Cover for the front of a robot vehicle's cabinet, with its operating devices and air inlet. Heights are from the floor, distances from the vehicle's centre.

- Follow the deck above, 1.5 mm inside its edge to leave room for trim: 580 mm wide, 45 degree corners of 60 mm, front bowed forward by 10 mm to 387 mm.
- Fill the height between cabinet floor (214) and deck (688).
- Two posts with front faces 288 mm ahead take M5 screws from inside, 246 mm to each side, at heights 260 and 600. No screws may show.
- A frame plate 526 mm wide lies at heights 678 to 688.
- Right corner: 22 mm devices at 605, 474 and 414, a 19 mm one at 534. Left corner: 22 mm devices at 605 and 457.
- Two 80 mm fans behind, at 381 and 530, draw 30 m³/h through the panel alone, by a sheet steel box welded behind it.
- The cabinet floor ends up to 24 mm inside the panel. A separate sill, welded into the panel's foot, closes that gap.

One per vehicle, 100 vehicles a year.

One sheet of DC01, 1.5 mm thick, makes the whole front: laser-cut flat with every opening, rolled to its bow and bent at the corners. It is powder coated once the sill and the fans' box are welded in. At 100 a year that needs no press tool.

The sides turn in as 54 mm flanges that lie on the posts. Four clinched M5 nuts there take the screws from inside, so the face stays clean. Above 676 mm the flanges are cut back, because the frame plate passes there.

The panel runs from 215 to 684 mm, 1 mm above the cabinet floor and 4 mm below the deck. The six device holes, 22.3 and 19.2 mm, sit in the middle of the angled corners, where a hand reaches them from front or side.

Air enters by two slots of 210 x 10 mm in line with the fans. At 30 m³/h it moves at 2 m/s, slow enough for a filter behind.

The model, in CadQuery:

```python
"""Front panel, z from the floor. Drawn as if it stood at the rear, with its face toward +y; the vehicle has it turned half round about z, so +x here is the vehicle's right."""

from math import radians, sin, tan
import cadquery as cq

CLINCH = {3: (4.2, 6.3, 1.5), 4: (5.4, 7.9, 2), 5: (6.4, 8.7, 2)}  # shank, body, height
DECK_Z = 700
SKIN = 1.5
SKIRT = 3
HALF_WIDTH, SEAM_Y, CORNER_Y, CORNER, BOW_ANGLE, BOW_R = 290, 288, 317, 60, 4.5, 2730
END_Y = CORNER_Y + CORNER
CABINET_Z = (215, 684)
PANEL_X = HALF_WIDTH - SKIN
STOP_Z, KEY_Z, START_Z, SOCKET_Z, ISOLATOR_Z = 605, 457, 534, 474, 414
VENT_Z, VENT = (381, 530), (210, 10)
PANEL_HOLE, LAMP_HOLE = 22.3, 19.2  # 22 mm and 19 mm panel devices
DECK_T = 12
WAIST_X = 266
PLATE_T = 10
TOP_PLATE = DECK_Z - DECK_T - PLATE_T
INNER_X = WAIST_X - SKIRT
PANEL_SCREW_X = 246
PANEL_SCREW_Z = (260, 600)


def outline(corners, z=0):
    """A closed outline at height z through corners (x, y) or (x, y, radius), starting at a sharp one."""
    points = [cq.Vector(*c[:2]) for c in corners]
    sketch = cq.Workplane("XY", origin=(0, 0, z)).moveTo(*corners[0][:2])
    for k, corner in enumerate(corners[1:], 1):
        if len(corner) == 2:
            sketch = sketch.lineTo(*corner)
            continue
        at, radius = points[k], corner[2]
        a = (points[k - 1] - at).normalized()
        b = (points[(k + 1) % len(points)] - at).normalized()
        half = a.getAngle(b) / 2
        start, end = (at + way * (radius / tan(half)) for way in (a, b))
        middle = at + (a + b).normalized() * (radius / sin(half) - radius)
        sketch = sketch.lineTo(start.x, start.y).threePointArc((middle.x, middle.y), (end.x, end.y))
    return sketch.close()


def inset(corners, by):
    """The same line of corners, moved to its left."""
    points, moved = [cq.Vector(*c[:2]) for c in corners], []
    for k, corner in enumerate(corners):
        ways = [(b - a).normalized() for a, b in zip(points, points[1:])][max(k - 1, 0):k + 1]
        a, b = (cq.Vector(-w.y, w.x) for w in (ways[0], ways[-1]))
        at = points[k] + (a + b) * (by / (1 + a.dot(b)))
        moved.append((at.x, at.y, *(r - by if a.cross(b).z > 0 else r + by for r in corner[2:])))
    return moved


def bent(corners, thickness, z=0):
    """The section of a bent sheet: one face follows the corners, the other lies to their left."""
    return outline(corners + inset(corners, thickness)[::-1], z)


def mirrored(corners):
    """The corners on the other side of x = 0, in the order that carries the line on."""
    return [(-c[0], *c[1:]) for c in reversed(corners) if c[0]]


def bowed_end(x, y, corner, radius):
    """One end of the body from the right seam to the left: flank, chamfer, bowed face."""
    half = [(x, SEAM_Y), (x, y, radius), (x - corner, y + corner, radius), (0, y + corner + (x - corner) * tan(radians(BOW_ANGLE)), BOW_R)]
    return half + mirrored(half)


CABINET_END = bowed_end(HALF_WIDTH, CORNER_Y, CORNER, 3 * SKIN)


def on_chamfer(end, side):
    """The middle of an end's chamfer, looking outward, with local y as the height; side 1 is the one toward +x."""
    a, b = end[1:3]
    middle = (side * (a[0] + b[0]) / 2, (a[1] + b[1]) / 2, 0)
    return cq.Workplane(cq.Plane(origin=middle, xDir=(-1, side, 0), normal=(side, 1, 0)))


PANEL_END = inset(CABINET_END, SKIN)


def end_panel_blank():
    flange = [(PANEL_SCREW_X - 12, SEAM_Y), (PANEL_X, SEAM_Y, 2 * SKIN)]
    blank = bent(flange + PANEL_END[1:-1] + mirrored(flange), SKIN, CABINET_Z[0]).extrude(CABINET_Z[1] - CABINET_Z[0])
    # the flanges pass under the top plate
    blank = blank.cut(
        cq.Workplane("XY")
        .box(2 * INNER_X + 6, SKIN, DECK_Z - TOP_PLATE + 2, centered=(True, False, False))
        .translate((0, SEAM_Y, TOP_PLATE - 2))
    )
    return (
        blank
        .copyWorkplane(cq.Workplane("XZ", origin=(0, SEAM_Y, 0)))
        .pushPoints([(x, z) for x in (PANEL_SCREW_X, -PANEL_SCREW_X) for z in PANEL_SCREW_Z])
        .hole(CLINCH[5][0], SKIN)
        .copyWorkplane(on_chamfer(PANEL_END, 1))
        .pushPoints([(0, STOP_Z)])
        .hole(PANEL_HOLE, SKIN)
        .copyWorkplane(on_chamfer(PANEL_END, -1))
        .pushPoints([(0, STOP_Z), (0, KEY_Z)])
        .hole(PANEL_HOLE, SKIN)
    )


panel = (
    end_panel_blank()
    .copyWorkplane(on_chamfer(PANEL_END, 1))
    .pushPoints([(0, z) for z in (SOCKET_Z, ISOLATOR_Z)])
    .hole(PANEL_HOLE, SKIN)
    .copyWorkplane(on_chamfer(PANEL_END, 1))
    .pushPoints([(0, START_Z)])
    .hole(LAMP_HOLE, SKIN)
    .copyWorkplane(cq.Workplane("XZ", origin=(0, END_Y, 0)))
    .pushPoints([(0, z) for z in VENT_Z])
    .slot2D(*VENT)
    .cutBlind(-20)
)

result = panel
```
